- Behind the connector panel of a robot's base, seven cable plugs need a fixed place where a fitter can part them.
- Coordinates on the panel: x across from the middle, z up from the floor.
- Supports: M3 standoffs at (-46.5, 191.5), (-46.5, 142.5), (46, 156) and (46, 188).
- Snap-in sockets, made for a 2 mm plate, with these cut-outs: three of 21.6 × 13.4 mm, three of 16.6 × 9.4, one of 17.6 × 6.4.
- It draws out with the panel through a window from x = -53 to 53 and z = 42 to 196, with 8 mm corners. A circuit board fills the window below z = 115.
- Load: a hand pushing plugs home. Dry, enclosed.
- 300 a year.

Seven cut-outs side by side take 75 mm, and with webs of 4.4 mm about 101. Only 89 mm is free between the standoffs' holes, so the six motor plugs go in two staggered rows.

I stand the cut-outs upright, with their middles 9 mm apart in x and alternately at z = 180 and 154. That leaves 4.6 mm between neighbouring large ones and 4.4 between the rows. The narrow signal plug gets its own place at x = 28, z = 176.

The outline runs round the four standoffs with 4 mm corners and bulges at x = 16 to follow the rows. It is 100.5 × 57 mm and passes the window, though with only 0.2 mm at one upper corner.

The sockets fix the thickness at 2 mm. 5052 sheet, laser-cut and tumbled, needs no coating in a dry box.

The model, in CadQuery:

```python
"""Base plug rack, drawn flat: x is the panel's x, y is the panel's z (up from the floor), and z is the plate's thickness."""

import math
import cadquery as cq


def circle_of(pcd, count, start=0, centre=(0, 0)):
    turns = [math.radians(start + 360 * k / count) for k in range(count)]
    return [(centre[0] + pcd / 2 * math.cos(t), centre[1] + pcd / 2 * math.sin(t)) for t in turns]


CLEAR = {3: 3.4}
POWER_SOCKET, SIGNAL_SOCKET = ((-22, 167), 46, 57), ((30, 172), 28, 40)  # place, hole, flange
CONNECTOR = {"Large": (18, 13), "Small": (13, 9), "Signal": (14, 6)}  # width, thickness
RACK_T = 2
BASE_RACK = {**{f"J{k + 1} power": ("Large" if k < 3 else "Small", 9 * k - 36, 180 - 26 * (k % 2)) for k in range(6)}, "tool": ("Signal", 28, 176)}  # x and z


def socket_screws(socket):
    centre, _, flange = socket
    return circle_of((flange - 8) * math.sqrt(2), 4, 45, centre)


def connector_cutout(size, a, b):
    width, thickness = CONNECTOR[size]
    return (
        cq.Workplane("XY", origin=(a, b, 0))
        .box(thickness + 0.4, width + 3.6, RACK_T, centered=(True, True, False))
        .edges("|Z")
        .fillet(1.5)
    )


BASE_RACK_SCREWS = [*socket_screws(POWER_SOCKET)[1:3], *socket_screws(SIGNAL_SOCKET)[::-3]]  # its standoffs are the nuts of these four
corners = [*BASE_RACK_SCREWS[:2], (16, BASE_RACK_SCREWS[1][1]), *BASE_RACK_SCREWS[2:], (16, BASE_RACK_SCREWS[0][1])]

result = (
    cq.Workplane("XY")
    .polyline(corners)
    .close()
    .offset2D(4)
    .pushPoints(BASE_RACK_SCREWS)
    .circle(CLEAR[3] / 2)
    .extrude(RACK_T)
)
for row in BASE_RACK.values():
    result = result.cut(connector_cutout(*row))
```
